To shut a vacuum oven's door, the user swings a bolt into a fork on the door's yoke and tightens a nut against it. Design the fork.

Take the bolt's axis as the datum, seen from the front.

- The yoke is a steel bar, 25 mm deep from front to back. Its edge is 19 mm left of the axis, and the fork is welded there, its front flush with the yoke's.
- Bolt: 9.5 mm thick, swings in horizontally from the right. The fork must stop it on the axis.
- The bolt may stand up to 2 mm high or low.
- Nut: flange 22 mm across, presses on the fork's front with up to 1.2 kN.
- When the nut is loosened from full load, the fork follows it: 2.8 mm as the yoke and its mounts spring back, then about 3 mm as the door's gasket relaxes.
- A tightened nut must not slide out sideways, but four turns of its 1.6 mm pitch must free it.
- Hands pass close by; avoid sharp tips.
- Annual quantity 400.

The fork carries the whole clamp force on a short arm, so I mill it from S355 bar, which welds readily to the yoke. It is 40 mm long, 26 mm high and 12 mm thick.

At the weld the pull acts 19 mm out: 1,200 x 19 / (26 x 12² / 6) = 37 MPa, which is little for S355. The flush front takes no fillet, so the weld runs along the back, top and bottom; with a 3 mm throat it bears 94 MPa, which it holds easily.

The slot is 14 mm wide. A 9.5 mm bolt then has 2.2 mm above and below, enough for the 2 mm of error. Its closed end lies half a bolt's thickness left of the axis, so a centred bolt stops on the axis. One that stands 2 mm high or low meets the slot's round end 1.2 mm further right, where the nut's flange still fits its recess. A centred nut's flange overlaps the slot by 4 mm on each side; with the bolt 2 mm high or low, 2 mm is left on the narrower side.

The nut sits in a recess 24 mm wide and 1 mm deep across the front. Its step holds the 22 mm flange from sliding toward the open end. But with a single-start thread, four turns do not free a fully tightened nut: they back it off 6.35 mm, the fork follows by 5.8 mm, and the flange still sits 0.45 mm deep in the recess. A step shallow enough to let go would hardly hold, and it takes seven turns to swing the bolt out. So before the fork is made, I ask the designer of bolt and nut for a two-start thread of the same pitch, with a lead of 3.2 mm, whose 7° slope still holds by friction. Four turns then back the nut off 12.7 mm and lift the flange 6.9 mm, which also carries its tilting edge over the tips as the bolt swings out. The bolt stays 9.5 mm thick, as the slot needs. Bolt and nut still have the single-start thread, and until that is changed, four turns do not free the nut.

The tips are rounded to 2.5 mm, inside and out, which also leads the bolt in.

The part in build123d (millimetres):

```python
"""Lug. A fork whose sunk seat keeps the nut's flange from sliding out."""

from build123d import *

CLAMP_THREAD = (9.52, 1.588)  # 3/8-16 UNC, still single-start
YOKE_X = 183
CLAMP_X = 202
LUG_L, LUG_H, LUG_T, LUG_SLOT, LUG_R, LUG_SEAT, LUG_SEAT_DEPTH = 40, 26, 12, 14, 2.5, 24, 1
CUT = Mode.SUBTRACT


def pad(w, h, z0, z1, mode=Mode.ADD):
    with Locations((0, 0, (z0 + z1) / 2)):
        Box(w, h, z1 - z0, mode=mode)


with BuildPart() as p:
    with BuildSketch() as s:
        with Locations((YOKE_X - CLAMP_X + LUG_L / 2, 0)):
            Rectangle(LUG_L, LUG_H)
        with Locations((LUG_L / 2 - CLAMP_THREAD[0] / 2, 0)):
            SlotOverall(LUG_L, LUG_SLOT, mode=CUT)
        fillet(s.vertices().group_by(Axis.X)[-1], LUG_R)
    extrude(amount=-LUG_T)
    pad(LUG_SEAT, LUG_H, -LUG_SEAT_DEPTH, 0, CUT)

result = p.part
```
